- Warm water enters a clear acrylic jacket round a test cell through the floor. This part sets the water level and takes the surplus back down.
- Datum: the jacket's underside, on its axis.
- Jacket floor: 9 mm thick. An outlet hole of 4 mm lies 18.4 mm off axis, widened to 6.05 mm from 4 mm height upward.
- Space beside the outlet: the cell's wall ends 13 mm off axis, the jacket's inner wall starts at 21.5 mm.
- The sample chamber begins at 38 mm height. The water should stand at 55 mm or more, but a ring closes the top from 62 mm up and needs a gap for the overflow.
- Water at up to 45 °C, no pressure. The sample must stay visible.
- Seven an instrument, 420 a year.

An open pipe holds the level by its height alone, with nothing to adjust. Stock acrylic tube of 6 mm outside and 4 mm bore fits the outlet: the outside enters the 6.05 mm seat with a thin gap for cement, and the bore continues the 4 mm hole without a step.

The tube is sawn square to 56 mm. It stands on the seat's bottom at 4 mm and ends at 60 mm. Water then covers the first 22 mm of the sample chamber, and 2 mm stay open under the ring for the overflow.

At 18.4 mm off axis the pipe keeps 2.4 mm from the cell and just clears the jacket's wall, so it needs no further support there. Five millimetres of its length sit in the floor.

Clear acrylic hides little of the sample and bonds to the jacket with solvent cement. Neither end needs machining after the saw.

CAD program (CadQuery, mm):

```python
"""Standpipe, drawn on its own axis, which stands 18.4 mm off the jacket's; heights are from the jacket's underside."""

import cadquery as cq

STANDPIPE_Z = (4, 60)

result = (
    cq.Workplane("XY", origin=(0, 0, STANDPIPE_Z[0]))
    .circle(6 / 2)
    .circle(4 / 2)
    .extrude(STANDPIPE_Z[1] - STANDPIPE_Z[0])
)
```
